Hand grip for a parking brake lever that is pulled upward with 200 N, often with gloves and in the rain. Datum: the rear end of the steel handle tube.

- Tube: 22 mm diameter, bare for 199 mm forward. A groove 3 mm wide and 0.5 mm deep is centred 6 mm from the end.
- On the tube's end lies a plastic flange, 21.4 mm across and 1.2 mm thick, which the grip has to keep in place.
- A 16.5 mm thumb button slides in and out through the middle of the rear end.

The grip goes on last, pushed over by hand, and must neither turn nor creep off. The palm lies on top and the fingers pull from below. Sun, -30 to 60 °C. 50,000 a year.

Weather and a stretch fit both point to rubber, and EPDM stands sun and frost. It is moulded in a two-part tool round a core that draws out of the open end.

The bore is 20.8 mm, so the 22 mm tube stretches it by about 6%. A bead inside drops into the tube's groove and stops it creeping. The rear end has a 5 mm wall with an 18 mm hole: it covers the flange and clears the button by 0.75 mm all round.

The grip is 124 mm long, room for a gloved hand. Below are five finger hollows at 23 mm, with over 2 mm of rubber left under the thinnest. Behind them a heel reaches about 22 mm below the axis and keeps the hand from sliding off. Twenty grooves, 1.8 mm deep, give the palm hold on top and run out at the sides.

The heel is about 12 mm thick, which lengthens the cure; I accept that for the hold it gives.

CAD program (CadQuery, mm):

```python
"""Grip. Along x from its open end, with the grooves toward +y and the finger hollows toward -y.
The tube's rear end, the brief's datum, lies at x = 117.8."""

import math

import cadquery as cq

BEAD_AT, BEAD_WIDTH, BEAD_DEPTH = 6, 3, 0.5  # from the tube's end: a bead in the grip lies in a groove
SEAT_WALL = 1.2
GRIP_LENGTH, GRIP_END_R, GRIP_HOLE = 124, 6, 18
GRIP_BORE, GRIP_END_WALL = 20.8, 5  # as moulded; it is stretched over the tube
GRIP_TOP, GRIP_HALF_WIDTH, GRIP_FULLEST, GRIP_TAPER = 18.5, 16.5, 85, 0.18
GRIP_BOTTOM = (14, 17.5, 19, 20.5, 22.5)  # at even steps along it
GRIP_SECTIONS = 9
FINGER_PITCH, FINGER_R, FINGER_CREST, FINGER_WRAP, HEEL_DEPTH = 23, 17, 4.5, 4, 29
FINGER_FLOORS = (12, 13, 14, 14.5, 15)
GROOVES, GROOVE_START, GROOVE_PITCH = 20, 17.5, 4.5
GROOVE_WIDTH, GROOVE_FLOOR, GROOVE_DEPTH, GROOVE_DROP = 3.4, 0.6, 1.8, 2


def rounded(corners):
    """A closed outline from corners (x, y, radius)."""
    points = [c[:2] for c in corners]
    outline = cq.Sketch().polygon(points + points[:1])
    for x, y, r in corners:
        outline = outline.reset().vertices(cq.selectors.NearestToPointSelector((x, y, 0))).fillet(r)
    return outline.reset()


def ring(outside, inside, length, x):
    return cq.Workplane("YZ", origin=(x, 0, 0)).circle(outside / 2).circle(inside / 2).extrude(length)


def fullness(x):
    """The grip is a barrel, slimmest at its open end."""
    return 1 - GRIP_TAPER * (x / GRIP_FULLEST - 1) ** 2


def underside(x):
    """The depth of the grip's underside: a single polynomial through GRIP_BOTTOM."""
    count = len(GRIP_BOTTOM)
    t = x / GRIP_LENGTH * (count - 1)
    return sum(
        bottom * math.prod((t - j) / (k - j) for j in range(count) if j != k)
        for k, bottom in enumerate(GRIP_BOTTOM)
    )


def grip_bore():
    bead_x = GRIP_LENGTH - GRIP_END_WALL - SEAT_WALL - BEAD_AT - BEAD_WIDTH / 2
    return (
        cq.Workplane("YZ")
        .circle(GRIP_BORE / 2)
        .extrude(GRIP_LENGTH - GRIP_END_WALL)
        .union(cq.Workplane("YZ").circle(GRIP_HOLE / 2).extrude(GRIP_LENGTH))
        .cut(ring(GRIP_BORE, GRIP_BORE - 2 * BEAD_DEPTH, BEAD_WIDTH, bead_x))
    )


bored = True

waves = [(-4, FINGER_FLOORS[0] + FINGER_CREST / 2, 1)]
for k, floor in enumerate(FINGER_FLOORS):
    waves += [((k + 0.5) * FINGER_PITCH, floor, FINGER_R), ((k + 1) * FINGER_PITCH, floor + FINGER_CREST, 3)]
waves[-1:] = [(GRIP_LENGTH, HEEL_DEPTH, 1), (-4, HEEL_DEPTH, 1)]  # the last hollow runs up into the heel

sections = cq.Workplane("YZ")
for k in range(GRIP_SECTIONS):
    x = GRIP_LENGTH * k / (GRIP_SECTIONS - 1)
    top, bottom = GRIP_TOP * fullness(x), underside(x)
    sections = sections.add(
        cq.Workplane("YZ", origin=(x, 0, 0))
        .center((top - bottom) / 2, 0)
        .ellipse((top + bottom) / 2, GRIP_HALF_WIDTH * fullness(x))
    )
grip = sections.toPending().loft()
grip = grip.faces(">X").edges().fillet(GRIP_END_R)

# the finger hollows wrap round an axis above the tube's
hollows = (
    cq.Workplane("XY")
    .placeSketch(rounded([(x, -depth, r) for x, depth, r in waves]))
    .revolve(360, (0, FINGER_WRAP, 0), (1, FINGER_WRAP, 0))
)
grip = grip.cut(hollows)

# the grooves arch over a lower one, and run out at the sides
grooves = cq.Workplane(cq.Plane(origin=(0, -GROOVE_DROP, 0), xDir=(1, 0, 0), normal=(0, 1, 0)))
for k in range(GROOVES):
    x = GROOVE_START + k * GROOVE_PITCH
    floor = GRIP_TOP * fullness(x) + GROOVE_DROP - GROOVE_DEPTH
    rim = floor + GROOVE_DEPTH + 0.3
    grooves = grooves.polyline(
        [
            (x - GROOVE_FLOOR / 2, floor),
            (x + GROOVE_FLOOR / 2, floor),
            (x + GROOVE_WIDTH / 2, rim),
            (x - GROOVE_WIDTH / 2, rim),
        ]
    ).close()
grip = grip.cut(grooves.revolve(180, (0, 0, 0), (1, 0, 0)))

if bored:
    grip = grip.cut(grip_bore())

result = grip
```
